- Seats two syringes on a pump's deck and carries the driven end of its screw.
- Datum: inner face, deck, centre line.
- Barrels: 8 to 30 mm, unequal pairs too, 31 to each side. Neighbouring brackets have 90° notches there, whose flanks meet 15 and 16 up.
- Screw: 12 up; thrust bearing 6 x 12 x 4.5, bush 6 x 8 x 6. Its pulley, 26.2 over the belt, lies 11.5 to 23.5 in; the belt slides off to 30.
- Rods: 5.98 mm, 43 to each side, 12 up, 12 in.
- Clamp, 40.5 in: bar 80 x 13.5; M5 nut, body 8.03, rim 11 x 2, 20 high; spring 9.5 outside.
- Barrel bracket: 114.2 between its tabs; M4 screws 12 in, 22 up.
- Deck: M4 screws 21.5 and 60 in, 24 to each side; openings sealed from ethanol.
- Loads: 178 N from a barrel, 600 N from the screw.
- The rest weighs 3.8 kg; limit 5.
- 600 a year.

Seats, bearing and rods must stay in line, so one milled block carries them all. In 6061-T6 it weighs about 0.5 kg. Steel would weigh 1.5 and bring the pump to 5.3 kg.

- **Seats:** 90° V grooves, with roots 14 mm up, centre any barrel of the range without adapters.
- **Pulley bay:** 20 by 32 and 27 high, open below. It clears the belt by 1.9 mm on top and lets it slide off the pulley. Only 1.4 mm of metal remains at its upper corners, but the barrels touch the seats further out.
- **Clamp slot:** 16.5 wide, with its floor 20.5 up. The top of an 8 mm barrel is at 23.7, so the bar reaches it.
- **Spring seat:** a 3 mm hole drains it through the end face.
- **Underside:** an O-ring groove, 1.35 deep for 1.8 mm cord, runs round the bay, the deck screws and the clamp nut.
- **Finish:** anodised against ethanol, fits masked.

The model, in build123d:

```python
"""Holder."""

from build123d import *

BLOCK_HALF, BLOCK_END, CHAMFER, CORNER, AXIS_H = 57, 134, 3.5, 0.5, 12
HOLDER_L = 69.5
HOLDER_X = BLOCK_END - HOLDER_L
VEE_Y, VEE_H, RIDGE_H, LAND_H = 31, 14, 39, 35.5
ROD_D = 6
ROD_Y = 43
ROD_HOLE = 14
ROD_SET = 7
MOUNT_Y, HOLDER_MOUNTS, THREAD_DEEP = 24, (21.5, 60), 10
SEAL_IN = 3.5
SEAL_HALF = 30.5
SEAL_R = 5.5
GROOVE_W = 2.4
GROOVE_DEEP = 1.35
THRUST_H = 4.5
THRUST_SEAT = 12.5
SLEEVE_OD = 8
SLEEVE_HOLE = 13
BAY_X, BAY_L, BAY_W, BAY_H, BAY_R = 20.5, 20, 32, 27, 5  # pulley bay under the holder, with room to slip the belt off
TAB_H = 22
SIDE_KNOB_X = 12
CLAMP_X, SLOT_W = 105, 16.5
SLOT_L, SLOT_R, SLOT_H = 86, 5, 20.5  # the bar sinks in for the thinnest barrels
SEAT_D, SEAT_H, DRAIN_D, DRAIN_H, DRAIN_L = 10.5, 8, 3, 9, 24.5  # the spring's seat drains through the holder's end
CLAMP_NUT_D = 8
CLAMP_NUT_SEAT = 11.5
CLAMP_NUT_FOOT = 2


def block_plan(xs):
    """The (y, x) outline of a fixed block from below, with its upright edges broken."""
    half = [(BLOCK_HALF - CORNER, xs[0]), (BLOCK_HALF, xs[0] + CORNER), (BLOCK_HALF, xs[1] - CORNER), (BLOCK_HALF - CORNER, xs[1])]
    mirrored = [(-y, x) for y, x in reversed(half)]
    return [mirrored[-1], *half, *mirrored[:-1]]


def seal_line(length, grow=0):
    """What the O-ring under a block of that length encloses."""
    return RectangleRounded(length - 2 * (SEAL_IN - grow), 2 * (SEAL_HALF + grow), SEAL_R + grow, mode=Mode.PRIVATE)


def fixed_block(section, length, side, mounts):
    """The block's body, with rod holes, seats for thrust bearing and bush, and from below tapped holes and the seal's groove."""
    with BuildPart() as block:
        with BuildSketch(Plane.YZ):
            Polygon(*section, align=None)
        extrude(amount=side * length)
        with BuildSketch():
            Polygon(*[(x, y) for y, x in reversed(block_plan(sorted((0, side * length))))], align=None)
        extrude(amount=RIDGE_H, mode=Mode.INTERSECT)
        with Locations(Plane((0, 0, AXIS_H), z_dir=(-side, 0, 0), x_dir=(0, 1, 0))):
            CounterBoreHole(SLEEVE_OD / 2, THRUST_SEAT / 2, THRUST_H, SLEEVE_HOLE)
            with GridLocations(2 * ROD_Y, 0, 2, 1):
                Hole(ROD_D / 2, ROD_HOLE)
        with Locations(*[(side * x, s * MOUNT_Y) for x in mounts for s in (-1, 1)]):
            Hole(2, THREAD_DEEP)
            Hole(1.65, THREAD_DEEP + 2.5)
        with Locations((side * ROD_SET, ROD_Y), (side * ROD_SET, -ROD_Y)):
            Hole(2, AXIS_H)
        with BuildSketch(Plane((side * length / 2, 0, 0))):
            add(seal_line(length, GROOVE_W / 2))
            add(seal_line(length, -GROOVE_W / 2), mode=Mode.SUBTRACT)
        extrude(amount=GROOVE_DEEP, mode=Mode.SUBTRACT)
    return block.part


half = [(BLOCK_HALF, 0), (BLOCK_HALF, LAND_H - CHAMFER), (BLOCK_HALF - CHAMFER, LAND_H), (VEE_Y + LAND_H - VEE_H, LAND_H),
        (VEE_Y, VEE_H), (VEE_Y - RIDGE_H + VEE_H, RIDGE_H)]  # two seats of 90 degrees
body, clamp = fixed_block([*half, *[(-y, z) for y, z in reversed(half)]], HOLDER_L, 1, HOLDER_MOUNTS), CLAMP_X - HOLDER_X
with BuildPart() as holder:
    add(body)
    with BuildSketch(Plane.XY.offset(SLOT_H)):  # the clamp bar sinks into the ridge
        with Locations((clamp, 0)):
            RectangleRounded(SLOT_W, SLOT_L, SLOT_R)
    extrude(amount=RIDGE_H, mode=Mode.SUBTRACT)
    with Locations((clamp, 0, SLOT_H)):  # seats of the spring and the clamp nut
        CounterBoreHole(CLAMP_NUT_D / 2, SEAT_D / 2, SLOT_H - SEAT_H)
    with Locations((clamp, 0, 0)):
        Hole(CLAMP_NUT_SEAT / 2, CLAMP_NUT_FOOT)
    with Locations(Plane((HOLDER_L, 0, DRAIN_H), z_dir=(1, 0, 0))):
        Hole(DRAIN_D / 2, DRAIN_L)
    with BuildSketch():
        with Locations((BAY_X, 0)):
            RectangleRounded(BAY_L, BAY_W, BAY_R)
    extrude(amount=BAY_H, mode=Mode.SUBTRACT)
    for side in -1, 1:  # M4 for the side knobs
        with Locations(Plane((SIDE_KNOB_X, side * BLOCK_HALF, TAB_H), z_dir=(0, side, 0))):
            Hole(2, THREAD_DEEP)
            Hole(1.65, THREAD_DEEP + 2.5)

result = holder.part
```
